- Ring on a gripper's piston rod. It guards the magnet behind it and passes the opening stop's blows into the piston.
- Datum: a shoulder on the stainless piston, 3.94 mm across. In front of it is a ground 3.01 mm seat, 2.5 mm long, with a lead-in; the rod beyond is 1.96 mm.
- The magnet, 5.6 mm across, begins 0.1 mm behind the shoulder and must not be touched.
- A soft bumper, 4.5 mm across, rests on the ring's front face, 2.5 mm from the datum.
- Cylinder bore around it: 6.0 mm. Air must pass the ring.
- Blows: estimated at 240 N, towards the shoulder.
- Greased air, up to 60 °C. One a gripper, 12,000 a year.

The ring slides under pressure onto a stainless seat, so I make it of brass, which doesn't gall there. It is turned, reamed and parted off in one chucking.

The bore is 3.0 mm, nominally 0.01 tight. With tolerances so light a fit can come out loose, so retaining compound goes on the seat as well. The ring is pushed home until it meets the shoulder. There it bears on about 4 mm², and 240 N makes 58 MPa.

Its length of 2.5 mm brings the front face to where the bumper needs it. The 5.6 mm outside covers the magnet's face and leaves 0.2 mm all round for air. The bore is chamfered at the shoulder end only, to start the press and clear the corner.

The part in build123d (millimetres):

```python
"""Magnet holder. Pressed up to the piston's shoulder, against which the opening stop also pushes it.

Origin: middle of the front face, on which the bumper rests. The end at z = 2.5 meets the shoulder.
"""

from build123d import *

BREAK = 0.1
MAGNET_D = 5.6
COLLAR_BORE_D = 3
COLLAR_L = 2.5
UPWARD = (Align.CENTER, Align.CENTER, Align.MIN)

with BuildPart() as collar:
    Cylinder(MAGNET_D / 2, COLLAR_L, align=UPWARD)
    Hole(COLLAR_BORE_D / 2)
    rims = collar.edges().filter_by(GeomType.CIRCLE).group_by(SortBy.RADIUS)
    chamfer([*rims[-1], rims[0].sort_by(Axis.Z)[-1]], BREAK)

result = collar.part
```
